- Joins a drone's fuselage to the folding hinge of a rear arm, for good.
- Datum: the stop inside the fuselage block. The block's bore is 25.5 mm and ends 31 mm from the stop.
- The hinge's bore is also 25.5 mm. It starts at 78 mm and ends on a stop at 111 mm.
- Clearance holes for M3 screws: one in the block's top at 11 mm; in the hinge at 85 and 97 mm, top and bottom.
- Full thrust is 56 N upward, 282 mm beyond the block's mouth.
- Four leads in an 11 mm sleeve pass through.
- Dew, -10 to 40 °C.
- 800 a year.

Both neighbours fix the length and the outside diameter. What remains is the wall, the material and how the joint is held.

Thrust makes 56 N x 282 mm = 15.8 N m at the block's mouth. Drawn 6061 tube, 25.4 mm with a 3.175 mm wall, has a section modulus of 1,100 mm³ and sees 14 MPa. A thinner wall would be strong enough, but this one also takes the M3 threads, with six turns each. A carbon tube would be lighter, but holds no thread.

The tube is sawn to 111 mm, then drilled and tapped in a jig: one hole at 11 mm, and two pairs at 85 and 97 mm. In the 25.5 mm bores it leaves 0.05 mm a side for epoxy. The screws hold the angle while the glue sets, and back it up afterwards. The 19 mm bore passes the sleeve freely.

The part in FreeCAD (millimetres):

```python
"""Rear stub."""

import FreeCAD as App
import Part
from FreeCAD import Vector

SHOULDER_AT = {-1: 303, 1: 284}
HINGE_AT = {-1: 256, 1: 198}
BLOCK_PIN_X = -18
STUB_D = 25.4
STUB_WALL = 3.175
STUB_FROM = -29
HINGE_STOP = -4
HINGE_SCREWS = (-30, -18)


def stub_length(sy):
    return SHOULDER_AT[sy] - HINGE_AT[sy] + HINGE_STOP - STUB_FROM


sy = 1

length = stub_length(sy)
tube = Part.makeCylinder(STUB_D / 2, length)
tube = tube.cut(Part.makeCylinder(STUB_D / 2 - STUB_WALL, length))
# Lay the tube along x, with its seams at +y, clear of the holes
tube.rotate(Vector(0, 0, 0), Vector(1, 1, 1), 120)

holes = [Part.makeCylinder(3 / 2, STUB_D, Vector(BLOCK_PIN_X - STUB_FROM, 0, 0))]
for x in HINGE_SCREWS:
    holes.append(Part.makeCylinder(3 / 2, 2 * STUB_D, Vector(length - HINGE_STOP + x, 0, -STUB_D)))

result = tube.cut(holes)
Part.show(result)
```
